Behind the motor of a 52 mm robot joint, this housing carries the shaft's 12 × 18 × 4 rear bearing, with up to 42 N of thrust either way, and shelters the encoder and boards. Heights run rearwards from its joint face: the motor housing offers a 43 H6 bore in front, six M1.6 threads on a 46.2 circle from 0° and a 2 mm dowel at radius 23.4, 270°; the bearing lies from -8.3 to -4.3 mm, held in front by a plate with three M1.6 screws on a 22.4 circle from 90°; a 30 mm disc spins from -0.7 to 0.8 mm. A 42.8 mm board rests at 2.1 mm under three M2 studs at radius 19 (125°, 235°, 345°), five motor leads pass at radius 18.4, 270°, and a cap with a 48.95 spigot clamps a 2.5 mm high ring on the rim at 8.1 mm with two M2.5 screws on a 43 circle at 30° and 210°. We need 1,200 a year, no wider than 52 mm.

One piece serves as bearing wall and board room, so the bearing's position depends on a single joint. It is turned and milled from 6061-T6, then black anodised. Spigot and bearing seat are cut in one chucking, and the spigot is 42.98 mm for 0.02 mm of play.

The bearing wall is 4.9 mm thick. A 0.9 mm lip behind the bearing takes rearward thrust, and the front plate takes the other direction. A 32 mm room gives the disc 1 mm all round. The board lies on a ledge at 2.1 mm, where the M1.6 heads also bear, in scallops milled for them.

An 11 × 3 mm slot lets the leads through outside the disc's room. Above the ledge the room opens to 49 mm, which leaves a 1.5 mm wall, 1.3 at the scallops. Two lugs stay standing in it for the cap's M2.5 threads, each 4 deep.

The part in CadQuery (millimetres):

```python
"""Rear housing. Z runs rearwards on the shaft's axis; the joint face is at Z_REAR = 51.9, so the brief's heights are z - 51.9."""

import math
import cadquery as cq

SLIP = 0.03             # play on the dowel's free end
CLOSE = 0.02            # H6/g5: play of the turned spigot in the motor housing
LEAD_IN = 0.3
BREAK = 0.15
BODY_D = 52
Z_REAR = 51.9
Z_RED = 60
CAP_PCD = 43
CAP_SCREW_AT = 30
PITCH = {1.6: 0.35, 2: 0.4, 2.5: 0.45, 3: 0.5}
CLEAR = {1.6: 1.8, 2: 2.2, 2.5: 2.7}
TAP_RUN_OUT = 1.6       # pitches of drilled hole under a blind thread
PLATE_THREAD = 3.1      # for the screws of the front plate, SHIELD below
DOWEL_D = 2
STATOR_D = 43
SHAFT_BEARING = (12, 18, 4)
_, SEAT_D, BEARING_W = SHAFT_BEARING
Z_REAR_BEARING = 43.6
Z_SHOULDER = Z_REAR_BEARING + BEARING_W
REAR_LIP_D, ENCODER_ROOM_D, BOARD_ROOM_D = 15.6, 32, 49
Z_WALL, Z_WALL_TOP, Z_LEDGE, Z_LUG = Z_REAR_BEARING, 48.5, 54, 58.5
REAR_PCD = 46.2
REAR_SCREWS = 6
SCALLOP_D = 3.2
REAR_DOWEL_Y = -23.4
LUG_R, ROOM_CORNER, CAP_THREAD = 3.8, 2.5, 4
SHIELD_PCD = 22.4
SHIELD_SCREWS = 3
LEAD_Y = -18.4
LEAD_SLOT_L = 11
LEAD_SLOT_W = 3
STANDOFF_R = 19
STANDOFF_AT = (125, 235, 345)
STANDOFF_THREAD = 3.7


def polar(r, angle):
    return r * math.cos(math.radians(angle)), r * math.sin(math.radians(angle))


def circle_of(pcd, count, first=0):
    return [polar(pcd / 2, first + 360 * k / count) for k in range(count)]


REAR_HOLES = circle_of(REAR_PCD, REAR_SCREWS)
REAR_DOWEL = (0, REAR_DOWEL_Y)
SHIELD_HOLES = circle_of(SHIELD_PCD, SHIELD_SCREWS, 90)
CAP_HOLES = circle_of(CAP_PCD, 2, CAP_SCREW_AT)
STANDOFF_HOLES = [polar(STANDOFF_R, angle) for angle in STANDOFF_AT]


def profile(outside, inside):
    """Half section of a turned piece; outside and inside each rise, from corners (diameter, z) or (diameter, z, chamfer)."""
    corners = outside + inside[::-1]
    points = [cq.Vector(c[0] / 2, c[1]) for c in corners]
    cut = []
    for k, (corner, here) in enumerate(zip(corners, points)):
        neighbours = (points[k - 1], points[(k + 1) % len(points)])
        ends = [here + (p - here).normalized() * corner[2] for p in neighbours] if len(corner) > 2 else [here]
        cut += [(p.x, p.y) for p in ends]
    return cut


def discs(places, d, z, height):
    return cq.Workplane("XY", origin=(0, 0, z)).pushPoints(places).circle(d / 2).extrude(height)


def drill_depth(size, thread):
    return thread + TAP_RUN_OUT * PITCH[size]


def blind_threads(places, size, z, thread):
    """Tapped holes from the face at z, to be cut away; a positive thread length runs up."""
    way = math.copysign(1, thread)
    drilled = discs(places, size - PITCH[size], z, way * drill_depth(size, abs(thread)))
    return discs(places, size, z, thread).union(drilled)


def room(d, lug, corner, z, height):
    """A round room less the two lugs of the cap screws."""
    return (
        discs([(0, 0)], d, z, height)
        .cut(discs(CAP_HOLES, 2 * lug, z, height))
        .edges("|Z")
        .filter(lambda e: abs(e.Center().y) > 1 and abs(math.hypot(e.Center().x, e.Center().y) - d / 2) < 1e-3)
        .fillet(corner)
    )


REAR_HOUSING = profile(
    [(STATOR_D - CLOSE, Z_WALL, 0.5), (STATOR_D - CLOSE, Z_REAR),
     (BODY_D, Z_REAR, BREAK), (BODY_D, Z_RED, BREAK)],
    [(SEAT_D, Z_REAR_BEARING, LEAD_IN), (SEAT_D, Z_SHOULDER), (REAR_LIP_D, Z_SHOULDER), (REAR_LIP_D, Z_WALL_TOP),
     (ENCODER_ROOM_D, Z_WALL_TOP), (ENCODER_ROOM_D, Z_LUG), (BOARD_ROOM_D, Z_LUG), (BOARD_ROOM_D, Z_RED, LEAD_IN)])

lead_slot = (
    cq.Workplane("XY", origin=(0, 0, Z_WALL))
    .pushPoints([(0, LEAD_Y)])
    .slot2D(LEAD_SLOT_L, LEAD_SLOT_W)
    .extrude(Z_LEDGE - Z_WALL)
)

housing = (
    cq.Workplane("XZ")
    .polyline(REAR_HOUSING)
    .close()
    .revolve(360, (0, 0, 0), (0, 1, 0))
    .cut(room(BOARD_ROOM_D, LUG_R, ROOM_CORNER, Z_LEDGE, Z_LUG - Z_LEDGE))
    .cut(discs(REAR_HOLES, SCALLOP_D, Z_LEDGE, Z_RED - Z_LEDGE))
    .cut(lead_slot)
    .cut(discs(REAR_HOLES, CLEAR[1.6], Z_REAR, Z_LEDGE - Z_REAR))
    .cut(discs([REAR_DOWEL], DOWEL_D + SLIP, Z_REAR, Z_LEDGE - Z_REAR))
    .cut(blind_threads(SHIELD_HOLES, 1.6, Z_WALL, PLATE_THREAD))
    .cut(blind_threads(STANDOFF_HOLES, 2, Z_LEDGE, -STANDOFF_THREAD))
    .cut(blind_threads(CAP_HOLES, 2.5, Z_LUG, -CAP_THREAD))
)

result = housing
```
